Background: a reducer's output shaft points down through a vehicle's mounting plate and turns a large ring gear to steer the wheel. This pinion joins the two. Heights are measured down from the shaft's shoulder.

- Shaft Ø25.02, ending 29.5 mm down, with an 8 x 7 x 25 key seated 4 mm deep and an M6 thread in its end. The shoulder is Ø30.
- A Ø32 end washer closes the stack from below.
- Ring gear: 140 teeth, module 2, 20°, at 164 mm centres, teeth from 13 to 31 mm down.
- Screw heads stand around the shaft down to 4 mm, leaving a free circle of Ø60.
- Torque 38 Nm continuous, 75 Nm peak, reversing all day.
- Open to dust, greased. 400 a year.

The centres fix 24 teeth, Ø52 over the tips. Peak tooth force is 75 / 0.024 = 3.1 kN. Over 17 mm of contact, with a form factor of 0.34, that is about 270 MPa at the root. It reverses, and each tooth works almost six times as often as the ring's, so I choose 16MnCr5, hobbed, case-hardened and ground.

The bore is Ø25, so the pinion goes on hot with 0.02 mm of shrink. That fit should carry the reversing torque alone and keep the key from hammering; its grip is still to be tested.

The teeth are 20 mm long. Above them a plain Ø40 hub reaches the shoulder, and since it is smaller than the Ø43 root, the hob runs out freely. The whole part is 30 mm long, 0.5 more than the shaft, so the end washer clamps the pinion and not the shaft. At the keyway's corners 3.7 mm of hub remain.

CAD program (CadQuery, mm):

```python
"""Steering pinion, the way up it is fitted: z = 0 is its lower end, 30 mm below the shaft's shoulder."""

from math import acos, cos, degrees, pi, radians, sin, tan
import cadquery as cq

MODULE = 2
TEETH = 24
BACKLASH = 0.1
PRESSURE_ANGLE = radians(20)
STEER_PINION_T = 20
STEER_PINION_H = 30
STEER_HUB_D = 40
KEY_WIDTH, KEY_HEIGHT, KEY_DEPTH = 8, 7, 4  # DIN 6885 A; depth: of the seat in the shaft
REDUCER_SHAFT = 25

pitch_r = MODULE * TEETH / 2
tip_r = pitch_r + MODULE
root_r = pitch_r - 1.25 * MODULE
base_r = pitch_r * cos(PRESSURE_ANGLE)
keyway_top = REDUCER_SHAFT / 2 - KEY_DEPTH + KEY_HEIGHT + 0.3


def polar(r, angle):
    return (r * cos(radians(angle)), r * sin(radians(angle)))


def half_tooth(r):
    """Half the angle that a tooth takes up at radius r."""
    there = acos(min(base_r / r, 1))
    thickness = pi / 2 / TEETH - BACKLASH / 2 / pitch_r
    return degrees(thickness + tan(PRESSURE_ANGLE) - PRESSURE_ANGLE - tan(there) + there)


def gear_outline():
    """Involute teeth, the first on the x axis."""
    step = 360 / TEETH
    radii = [base_r + (tip_r - base_r) * f for f in (0, 0.1, 0.3, 0.6, 1)]
    foot = half_tooth(base_r)
    outline = cq.Workplane("XY").moveTo(*polar(root_r, -foot))
    for k in range(TEETH):
        middle = k * step
        up = [polar(r, middle - half_tooth(r)) for r in radii]
        down = [polar(r, middle + half_tooth(r)) for r in reversed(radii)]
        outline = (
            outline.lineTo(*up[0])
            .spline(up[1:], includeCurrent=True)
            .threePointArc(polar(tip_r, middle), down[0])
            .spline(down[1:], includeCurrent=True)
            .lineTo(*polar(root_r, middle + foot))
            .threePointArc(polar(root_r, middle + step / 2), polar(root_r, middle + step - foot))
        )
    return outline.close()


keyway = cq.Workplane("XY").box(keyway_top, KEY_WIDTH, STEER_PINION_H, centered=(False, True, False))

pinion = (
    gear_outline()
    .extrude(STEER_PINION_T)
    .faces(">Z")
    .workplane(origin=(0, 0, 0))
    .circle(STEER_HUB_D / 2)
    .extrude(STEER_PINION_H - STEER_PINION_T)
    .faces(">Z")
    .edges()
    .chamfer(1)
    .faces(">Z")
    .workplane(origin=(0, 0, 0))
    .hole(REDUCER_SHAFT)
    .edges("%CIRCLE")
    .edges(cq.selectors.RadiusNthSelector(0))
    .chamfer(0.5)
    .cut(keyway)
)

result = pinion
```
